Wanted: the lower half of a drone's front left rotor arm; a cover closes it from above. Datum: rotor axis at the pod's top, heights along that axis.

- Motor: 36 mm foot, 5 mm down, four M2.5 screws on a 28 mm circle. Thrust 18 N.
- Cover: meets this part on a line from 17 mm inboard, 9 mm down, to the hull socket's mouth, 174.3 mm inboard, 42.6 mm down. The line runs on 22.5 mm into the socket, and outward until it is 6 mm down, where it stays level round the pod. The cover is welded on along it, and two 1.7 mm screws from below, 72 and 100 mm inboard, run into its bosses.
- Socket: a U, 22.4 mm wide and 24.8 mm high inside. Two 7 mm bosses stand 3 and 14.5 mm inside the mouth, their tops 10 and 4 mm below the cover's line, with M2.5 screws from below that lean 7° to the rotor axis. The inner screw runs on into the shell above. A rib supports the arm's end 25 mm in. A 1.2 mm silicone seal lies between the mouth and the arm's shoulder.
- Inside: three 1.6 mm motor wires, a downward lamp, and a 24 × 8 × 1 mm antenna, which must hang below the arm.
- Rain falls through the motor.
- 20,000 a year.

Thrust bends the arm with about 3.1 N m at the socket's mouth, and the antenna must radiate through the wall. Glass-filled nylon does both, where carbon or metal would shield it. An open trough, moulded with 1.5 mm walls, lets the wires be laid in from above.

The mould opens along the rotor axis, so pod, fin and trough all draw that way. Four 7 mm bosses, tied to the wall, carry the motor. The root ends in a spigot whose underside reaches 3 mm further in, to bear on the rib. Two cups stand over the socket's bosses. Their sides taper by 4.5° about an axis midway between screw and pull; as these lean 7° to each other, 1° of draft is left to either.

The outer screw holds the arm down in a 5.7 mm long brass insert; its hole is drilled in line with the screw. The inner screw passes through. The antenna stands in a fin that reaches 49 mm below the cover's line, so all its 24 mm hang below the arm. A fin 11 mm shorter would leave the upper 10 mm in the trough, under the motor wires. A 1 mm lip locates the cover, and three 2 mm holes drain the rain: one beside the foam plug that stops it near the pod, one at the root, and one through the fin's foot, ahead of the antenna. Without the last, water that seeps past the plug would stand some 23 mm deep round the antenna.

CAD program (CadQuery, mm):

```python
"""Front left arm."""

from math import cos, radians, sin, tan
import cadquery as cq

SIDES = (1, -1)  # left, right
WALL = 1.6
LIP_PLAY = 0.1
SHUT_OFF = 3.5  # lean of the faces on which a mould's halves shut
SEAT_PLAY = 0.2  # across a moulded seat for a bonded unit
ARM = dict(root=(95, 66, 124), pod=(177.5, 216.3, 177), lean=7, spigot=23.5, heel=3, screws=(3, 14.5), fin=86)
ARM_WALL = 1.5
ROOT_SECTION = (12.8, 7, 21)  # half width, height above and depth below the crease
ARM_ROWS = [(0, *ROOT_SECTION), (0.25, 12.2, 6, 19.7), (0.55, 11.8, 5.7, 18.8), (0.84, 11.5, 5.5, 18.3), (0.94, 12.2, 5.6, 18.1), (1, 14.2, 6.2, 17.6), (1.04, 16, 6.4, 16.5)]
ARM_ENTRY = (-17, -9)  # where the crease meets the pod
SEAL_LENGTH, SPIGOT_PLAY = 1.2, 0.1
ROOT_BOSS_DROP = (10, 4)
ROOT_INSERT = (3.5, 5.7)
ROOT_BOSS_D = (6.6, 7)  # upper shell, main body
ROOT_DRAIN_AT = 12
FIN_DRAIN_AT = 6  # ahead of the antenna's middle
ROOT_CUP_WALL = 1.3
ROOT_CUP_TOP = 1.6
ARM_PLUG_AT, ARM_PLUG_THICK, DRAIN_D = 28, 6, 2  # a foam plug so far from the pod stops the rain that falls through the motor
POD_D, POD_DEPTH, POD_SEAM = 40, 26.5, -6
FIN_ROWS = [(-49, -4, 8.6, 4.6), (-48, -3.4, 13.4, 6.6), (-45, -2.8, 15.8, 8), (-37, -2.2, 17.6, 9.2), (-8, -1.5, 20, 10.5)]  # so deep that the whole antenna hangs below the arm
FIN_SCREW_SPAN, FIN_FOOT_DEPTH = 28, 19.6
ANTENNA_SIZE = (8, 1)
LENS_AT, LENS_SIZE = 13, (11.6, 5.6)
LAMP_BOARD = (18, 11, 1)
LAMP_BOARD_Z = -16
LAMP_SCREW_X = 0
BASE_Z = -5
BASE_PCD = 28
SCREW_17 = dict(pilot=1.35, clear=1.9, sink=3.6, boss=4)
M25_CLEAR = 2.9

Y, Z = cq.Vector(0, 1, 0), cq.Vector(0, 0, 1)


def tapered(work, width, height, length, draft):
    """A rectangular block that runs along the workplane's normal and narrows by its draft."""
    less = 2 * abs(length) * tan(radians(draft))
    return work.rect(width, height).workplane(offset=length).rect(width - less, height - less).loft(ruled=True).val()


def rod(d, start, end, draft=0):
    """A pin from start to end that widens by its draft."""
    way = end - start
    if draft:
        return cq.Solid.makeCone(d / 2, d / 2 + way.Length * tan(radians(draft)), way.Length, start, way)
    return cq.Solid.makeCylinder(d / 2, way.Length, start, way)


def post(d, x, y, tip, foot, draft=0.6):
    """An upright boss or core pin, d across at its tip."""
    return rod(d, cq.Vector(x, y, tip), cq.Vector(x, y, foot), draft)


def above(plane, height=0.0):
    """A block that fills the space over a plane, from a height above it."""
    return cq.Workplane(plane).workplane(offset=height).rect(600, 600).extrude(300).val()


def bodies(*shapes):
    return cq.Workplane().newObject(list(shapes))


def evenly(rows, count):
    """Rows at even steps, on curves that pass through the given ones without overshooting."""
    steps = [max(abs(v - u) for u, v in zip(a, b)) for a, b in zip(rows, rows[1:])]
    rates = [[(v - u) / h for u, v in zip(a, b)] for a, b, h in zip(rows, rows[1:], steps)]
    slopes = [rates[0], *([2 * p * q / (p + q) if p * q > 0 else 0 for p, q in zip(a, b)] for a, b in zip(rates, rates[1:])), rates[-1]]
    out = []
    for i in range(count):
        s, k = i * sum(steps) / (count - 1), 0
        while k < len(steps) - 1 and s > steps[k]:
            s, k = s - steps[k], k + 1
        t, h = s / steps[k], steps[k]
        out.append([(1 + 2 * t) * (1 - t) ** 2 * a + t * (1 - t) ** 2 * h * p + t * t * (3 - 2 * t) * b + t * t * (t - 1) * h * q
                    for a, b, p, q in zip(rows[k], rows[k + 1], slopes[k], slopes[k + 1])])
    return out


def curve(points):
    """A smooth curve from the first to the last point, guided by those between."""
    weights = [(1 / 4, 7 / 12, 1 / 6), *[(1 / 6, 2 / 3, 1 / 6)] * (len(points) - 6), (1 / 6, 7 / 12, 1 / 4)]
    knots = [a * u + b * v + c * w for (u, v, w), a, b, c in zip(weights, points[1:], points[2:], points[3:])]
    through = [points[0], *knots, points[-1]]
    tangents = [(points[1] - points[0]) * 3, (points[-1] - points[-2]) * 3]
    return cq.Edge.makeSpline(through, tangents=tangents, parameters=[float(k) for k in range(len(through))], scale=False)


def loop(points):
    """A smooth closed curve guided by its points."""
    start = (points[-1] + points[0] * 4 + points[1]) * (1 / 6)
    second, last = (points[0] * 2 + points[1]) * (1 / 3), (points[0] * 2 + points[-1]) * (1 / 3)
    return cq.Wire.assembleEdges([curve([start, second, *points[1:], last, start])])


# The part's frame is the top of its pod, with x pointing away from the root.
lean_up = cq.Vector(-sin(radians(ARM["lean"])), 0, cos(radians(ARM["lean"])))
out = cq.Vector(*ARM["pod"]) - cq.Vector(*ARM["root"])
POD = cq.Plane(cq.Vector(*ARM["pod"]), out - lean_up * out.dot(lean_up), lean_up)
UP = POD.toLocalCoords(POD.origin + Z)
AHEAD = POD.toLocalCoords(POD.origin + cq.Vector(1, 0, 0))

# The root, with x along the crease
root_at = POD.toLocalCoords(cq.Vector(*ARM["root"]))
along = cq.Vector(ARM_ENTRY[0], 0, ARM_ENTRY[1]) - root_at
ROOT = cq.Plane(root_at, along, along.cross(Y))
ARM_LENGTH = along.Length  # along the crease, from the root to the pod


def crease_z(x):
    return ROOT.origin.z + (x - ROOT.origin.x) * ROOT.xDir.z / ROOT.xDir.x


# On the crease at the antenna fin, with x in the direction of flight
FIN = cq.Plane(cq.Vector(-ARM["fin"], 0, crease_z(-ARM["fin"])), cq.Vector(AHEAD.x, AHEAD.y, 0), Z)
ANTENNA = cq.Plane(FIN.toWorldCoords((FIN_ROWS[0][1], 0, FIN_ROWS[0][0] + 4)), FIN.xDir, Z)

# x of each screw beside the fin, and the height at which the two halves' bosses meet
FIN_SCREWS = [(x, crease_z(x) - 3) for x in (-ARM["fin"] + s * FIN_SCREW_SPAN / 2 for s in SIDES)]

# The tops of the main body's two bosses; their normals are the screws' axes
ROOT_SEATS = [cq.Plane(ROOT.toWorldCoords((-depth, 0, 0)) - UP * drop, UP.cross(Y), UP) for depth, drop in zip(ARM["screws"], ROOT_BOSS_DROP)]

BASE_SCREWS = [(BASE_PCD / 2 * cos(radians(a)), BASE_PCD / 2 * sin(radians(a))) for a in (45, 135, 225, 315)]


def shield(half, top, bottom, depth=0.0, x=0.0):
    """Guide points of an arm's section: a shallow crown above its crease and a deep U below."""
    half, top, bottom = half - depth, top - depth, bottom - depth
    left = [(0.45 * half, -bottom), (0.82 * half, -0.74 * bottom), (0.925 * half, -0.4 * bottom), (half - 0.3, -2), (half + 0.15, 0), (half - 0.3, 2), (0.8 * half, 0.8 * top), (0.45 * half, top)]
    return [cq.Vector(x, y, z) for y, z in [(0, -bottom), *left, (0, top), *((-y, z) for y, z in left[::-1])]]


def pod_body(depth):
    r, low = POD_D / 2 - depth, depth - POD_DEPTH
    straight = cq.Wire.makePolygon([cq.Vector(x, 0, z) for x, z in ((6, low), (0, low), (0, 0), (r - 0.3, 0))])
    side = curve([cq.Vector(x, 0, z) for x, z in ((r - 0.3, 0), (r - 0.05, POD_SEAM + 4), (r + 0.03, POD_SEAM), (r - 0.05, POD_SEAM - 4), (r - 1, low + 8.5 - depth / 2), (r - 5 + depth / 2, low), (6, low))])
    profile = cq.Wire.assembleEdges([*straight.Edges(), side])
    return cq.Workplane("XZ").add(profile).toPending().revolve(360, (0, 0, 0), (0, 1, 0)).val()


def arm_skin(depth=0.0):
    """Spigot, tube, fin and pod of a left arm, depth under their outside."""
    def ring(x, section, less):
        return loop([ROOT.toWorldCoords(p) for p in shield(*section, less, x)])

    start, neck = SEAL_LENGTH + 2 * depth, WALL + SPIGOT_PLAY + depth
    rings = [ring(x, section, depth) for x, *section in evenly([(start + share * (ARM_LENGTH - start), *section) for share, *section in ARM_ROWS], 26)]
    slant = ARM["heel"] / (ROOT_SECTION[2] - WALL)
    end = loop([ROOT.toWorldCoords(p + cq.Vector(slant * p.z, 0, 0)) for p in shield(*ROOT_SECTION, neck, -ARM["spigot"])])
    tail = [end, ring(depth, ROOT_SECTION, neck), rings[0]]
    lofts = cq.Solid.makeLoft(tail, True), cq.Solid.makeLoft(rings)
    sides = [face for part in lofts for face in part.Faces() if face.geomType() != "PLANE"]
    caps = [cq.Face.makeFromWires(tail[0]), cq.Face.makeFromWires(rings[-1])]
    tube = cq.Solid.makeSolid(cq.Shell.makeShell([*caps, *sides])).fix()

    shrunk = [(z + depth * (1 if z < -30 else 0), ahead, chord - 2 * depth, thick - 1.8 * depth) for z, ahead, chord, thick in FIN_ROWS]
    lens = [(0.5, 0), (0.5, 0.26), (0.25, 0.5), (0, 0.52), (-0.25, 0.47), (-0.5, 0.22), (-0.5, 0), (-0.5, -0.22), (-0.25, -0.47), (0, -0.52), (0.25, -0.5), (0.5, -0.26)]
    blade = cq.Solid.makeLoft([loop([FIN.toWorldCoords((ahead + u * chord, v * thick, z)) for u, v in lens]) for z, ahead, chord, thick in evenly(shrunk, 24)])
    return tube.cut(above(cq.Plane.XY(), -0.4 - depth)).fuse(blade, pod_body(depth))


def under_crease(lift=0.0):
    knee = ROOT.origin.x + (POD_SEAM - ROOT.origin.z) * ROOT.xDir.x / ROOT.xDir.z
    points = [(-240, -160), (60, -160), (60, POD_SEAM + lift), (knee, POD_SEAM + lift), (-240, crease_z(-240) + lift)]
    return cq.Workplane("XZ", origin=(0, 60, 0)).polyline(points).close().extrude(120).val()


def fin_foot():
    """The flange under the arm on which the fin stands."""
    more = 2 * 32 * tan(radians(1.5))
    top = cq.Plane(FIN.origin, cq.Vector(1, 0, 0), cq.Vector(0, 0, -1))
    pad = cq.Workplane(top).slot2D(FIN_SCREW_SPAN + 6.4 + more, 6.4 + more).extrude(32, taper=1.5).val()
    return pad.intersect(above(ROOT, -FIN_FOOT_DEPTH)).cut(above(ROOT, 4 - FIN_FOOT_DEPTH))


def root_cone(seat, d, height, depth):
    """Round a screw, with draft both to its axis and to the mould's pull."""
    way = (seat.zDir + Z).normalized()
    cone = rod(d, seat.origin + way * (height + 1.4), seat.origin - way * depth, ARM["lean"] / 2 + 1)
    return cone.cut(above(seat, height))


def root_cups(share):
    """The cups that stand over the main body's bosses: their inside (share 0), their outside (1), or between."""
    return [root_cone(seat, ROOT_BOSS_D[1] + 2 * ROOT_CUP_WALL * share + 0.3, ROOT_CUP_TOP * share, 24) for seat in ROOT_SEATS]


def arm_drains():
    """At the foot of the foam plug, on the pod's side; at the root; and through the fin's foot, ahead of the antenna."""
    places = ((ARM_LENGTH - ARM_PLUG_AT + ARM_PLUG_THICK + DRAIN_D * 0.7, ARM_ROWS[3][3]), (ROOT_DRAIN_AT, ROOT_SECTION[2]))
    drains = [post(DRAIN_D, p.x, p.y, p.z + 2, p.z - 5) for p in (ROOT.toWorldCoords((x, 0, ARM_WALL - depth)) for x, depth in places)]
    foot = ANTENNA.toWorldCoords((FIN_DRAIN_AT, 0, 0))
    return [*drains, post(DRAIN_D, foot.x, foot.y, foot.z + 3, foot.z - 5)]


def lens_window(play):
    width, height, corner, length = LENS_SIZE[1] + play, LENS_SIZE[0] + play, 2.3, 10
    less = length * tan(radians(SHUT_OFF))
    near = cq.Sketch().rect(width, height).vertices().fillet(corner)
    far = cq.Sketch().rect(width - 2 * less, height - 2 * less).vertices().fillet(corner - less)
    return (
        cq.Workplane("XY", origin=(LENS_AT, 0, -POD_DEPTH - 1))
        .placeSketch(near, far.moved(cq.Location(cq.Vector(0, 0, length))))
        .loft(ruled=True)
        .val()
    )


def arm_counterbores():
    motor = [post(4.9, x, y, BASE_Z - 2, -30) for x, y in BASE_SCREWS]
    return motor + [post(SCREW_17["sink"], x, 0, z - 1.4, z - 24) for x, z in FIN_SCREWS]


def arm_moulding():
    """The lower half of a left arm, with the motor's seat, as it leaves the mould."""
    inside, (outer, inner) = arm_skin((ARM_WALL + LIP_PLAY) / 2), ROOT_SEATS
    screw, pilot, between = inner.origin, outer.origin + outer.zDir * (ROOT_INSERT[1] / 2), (outer.origin + inner.origin) * 0.5
    arm = (
        cq.Workplane(obj=arm_skin())
        .union(fin_foot())
        .cut(arm_skin(ARM_WALL))
        .intersect(under_crease().fuse(inside.intersect(under_crease(1))))
    )

    for x, y in BASE_SCREWS:
        spoke = cq.Vector(x, y, 0).normalized()
        plane = cq.Plane(spoke * (BASE_PCD / 2 + 6) + Z * (BASE_Z - 5), spoke, Z)
        tie = tapered(cq.Workplane(plane), 6, 1.1, -18, -0.6)
        arm = arm.union(post(7, x, y, BASE_Z, -POD_DEPTH - 1).fuse(tie).intersect(inside))

    arm = arm.union(post(SCREW_17["boss"], LAMP_SCREW_X, 0, LAMP_BOARD_Z - LAMP_BOARD[2], 0.8 - POD_DEPTH))
    arm = arm.union(bodies(*[post(SCREW_17["sink"] + 2, x, 0, z, z - 24).intersect(above(ROOT, 1 - FIN_FOOT_DEPTH)) for x, z in FIN_SCREWS]))

    antenna_seat = cq.Workplane(ANTENNA).workplane(offset=-3.5).rect(24, 12).extrude(6).val()
    arm = arm.union(antenna_seat.intersect(inside))

    web_top = cq.Workplane("XY", origin=(between.x, between.y, min(outer.origin.z, inner.origin.z) + 0.8))
    web = tapered(web_top, outer.origin.x - inner.origin.x, 3, -20, -1)
    arm = arm.union(web.fuse(*root_cups(1), root_cone(outer, ROOT_BOSS_D[0], ROOT_INSERT[1], 0)).intersect(inside))

    return (
        arm
        .cut(cq.Workplane(ANTENNA).rect(ANTENNA_SIZE[0] + SEAT_PLAY, ANTENNA_SIZE[1] + SEAT_PLAY).extrude(3))
        .cut(bodies(*[post(M25_CLEAR, x, y, BASE_Z - 3, 0, 0) for x, y in BASE_SCREWS]))
        .cut(bodies(*[post(SCREW_17["clear"], x, 0, z - 3, z + 1, 0) for x, z in FIN_SCREWS]))
        .cut(post(SCREW_17["pilot"], LAMP_SCREW_X, 0, LAMP_BOARD_Z - 7, LAMP_BOARD_Z, 0))
        .cut(bodies(*arm_counterbores(), lens_window(SEAT_PLAY), *root_cups(0), *arm_drains()))
        .cut(bodies(post(M25_CLEAR + 0.3, screw.x, screw.y, screw.z - 1, screw.z + 3, 0), post(2.4, pilot.x, pilot.y, pilot.z - 4, pilot.z + 4, 0)))
    )


def arm_trough():
    """The insert's hole is drilled, in line with its screw."""
    seat = ROOT_SEATS[0]
    return arm_moulding().cut(rod(ROOT_INSERT[0], seat.origin - seat.zDir, seat.origin + seat.zDir * (ROOT_INSERT[1] + 1)))


result = arm_trough()
```
